- Holds a valve's drive tube upright on its cover.
- Datum: the cover's face, on the tube's axis. The cover reaches 28 mm from the axis on two opposite sides, and further on the others.
- Four M5 threads in the cover, at ±22 by ±22 mm.
- The tube's end is 43.9 mm across from 1.4 to 10 mm above the datum. There a 46 mm shoulder begins, which should rest on this part.
- A ring 43.9 mm across stands 1 mm out of the cover, inside this part.
- Loads: 2.7 kN pulling the tube off the cover, and 200 N sideways on the handle, 130 mm up.
- Outside air, up to 150 °C at the cover while the valve is baked, visible.
- 400 a year.

A square of 55 mm uses nearly all of the cover's height and fits round the four screws. The shoulder sets the thickness at 10 mm.

The tube is brazed in. A 44 mm bore leaves 0.05 mm all round, a gap that filler is drawn into, and the joint is about 8.6 mm long. The pull gives 2700/(π x 44 x 8.6) = 2.3 MPa there, so the braze has plenty in hand. The same bore fits over the ring that stands out of the cover.

With both loads at once and the push along a diagonal, one screw sees 2700/4 + 26,000/62, about 1,100 N, well within an M5. Counterbores of 9.4 x 5 mm sink the heads flush. They come within 0.8 mm of the sides, the price of keeping the foot inside the cover's outline. I mill it from 304 plate, with R4 corners.

The model, in build123d:

```python
"""Tube foot."""

from build123d import *

EDGE = 0.3  # broken edges
CLEAR = {3: 3.4, 4: 4.3, 5: 5.5}  # clearance holes of metric screws
FOOT_W, FOOT_T, FOOT_R, FOOT_SINK_D, FOOT_SINK = 55, 10, 4, 9.4, 5
FOOT_SCREWS = [(y, z) for y in (-22, 22) for z in (-22, 22)]
RECESS_D = 44

with BuildPart() as p:
    with BuildSketch():
        RectangleRounded(FOOT_W, FOOT_W, FOOT_R)
    extrude(amount=FOOT_T)
    chamfer(p.edges().filter_by(Plane.XY), EDGE)
    Hole(RECESS_D / 2)
    with Locations((0, 0, FOOT_T)), Locations(*FOOT_SCREWS):
        CounterBoreHole(CLEAR[5] / 2, FOOT_SINK_D / 2, FOOT_SINK)

result = p.part
```
